Grease must stay in a gearbox's first planetary stage while the motor side is open, so a 20 × 30 × 5 lip seal needs a carrier between the gears and the hub's bearings. Zero is the housing's internal lip, positive toward the motor. The housing bore is 46.995 mm from there on and 39 mm below it. A 30 × 47 × 9 bearing begins at 8 mm, and its outer ring needs a stop. On the hub, the 20 mm seal track ends at 4.5 mm, where a 30 mm journal begins, and a circlip with lugs sweeping about 39 mm turns at 6.5 to 8 mm. Planet pins pass at -2.5 mm. The hub turns at 3,000 rpm, about 3 m/s at the seal. Build rate: 1,500 a year.

There are only 10.5 mm between the pins and the bearing, so the ring does two jobs: it holds the seal and supports the bearing's outer ring. It carries little load and is turned from 6061-T6, with rim and seal seat in one chucking so that the lip runs true.

A 38 mm nose reaches 2 mm through the housing's lip and stops 0.5 mm short of the pins. That lets the seal sit from -1 to 4 mm, clear of the journal's step. A 1 mm lip bored to 24 mm stops the seal.

Behind the seal the bore opens to 42 mm for the circlip's lugs, and the 2.5 mm rim that is left bears on the outer ring. The outside has 0.03 mm of play for anaerobic compound, which fixes the ring and closes the leak path round it.

CAD program (CadQuery, mm):

```python
"""Seal support ring."""

import cadquery as cq

EDGE = 0.5  # lead-in on turned edges
SMALL_EDGE = 0.3
SLIP = 0.03  # off a spigot
HUB_BORE_GRIP = 0.005  # off the seat of the hub's thin bearings, K7
HUB_BEARING = (30, 47, 9, 35.2)  # 6906-2RS C3
SEAL_D = 30
SEAL_W = 5
SPIGOT_L = 2
SEAL_RING_L, SEAL_NOSE_D, SEAL_STOP_D, SEAL_STOP, SEAL_ROOM_D = 8, 38, 24, 1, 42


def steps(start, *rows):
    """Turned steps (diameter, from, to), from a start and rows of (diameter, to)."""
    ends = [start] + [to for _, to in rows]
    return [(d, ends[k], to) for k, (d, to) in enumerate(rows)]


HUB_SEAT_D = HUB_BEARING[1] - HUB_BORE_GRIP
SEAL_RING_OUTSIDE = steps(-SPIGOT_L, (SEAL_NOSE_D, 0), (HUB_SEAT_D - SLIP, SEAL_RING_L))
SEAL_RING_INSIDE = steps(-SPIGOT_L, (SEAL_STOP_D, SEAL_STOP - SPIGOT_L), (SEAL_D, SEAL_STOP - SPIGOT_L + SEAL_W), (SEAL_ROOM_D, SEAL_RING_L))


def contour(rows, bore=False, edge=EDGE):
    """The corners (r, z) of turned steps, with a chamfer on each edge that stands out."""
    side, points = -1 if bore else 1, []
    for k, (d, start, end) in enumerate(rows):
        drops = [side * (d - rows[n][0]) / 2 if 0 <= n < len(rows) else d for n in (k - 1, k + 1)]
        size = edge if end - start > 2 * edge else SMALL_EDGE
        if end - start <= 2 * size:  # a low land stays square
            drops = [0, 0]
        points += [(d / 2 - side * size, start), (d / 2, start + size)] if drops[0] > size else [(d / 2, start)]
        points += [(d / 2, end - size), (d / 2 - side * size, end)] if drops[1] > size else [(d / 2, end)]
    return points


def turned(outside, inside, edge=EDGE):
    points = contour(outside, edge=edge) + contour(inside, True, edge)[::-1]
    return cq.Workplane("XZ").polyline(points).close().revolve(360, (0, 0), (0, 1))


ring = turned(SEAL_RING_OUTSIDE, SEAL_RING_INSIDE)

result = ring
```
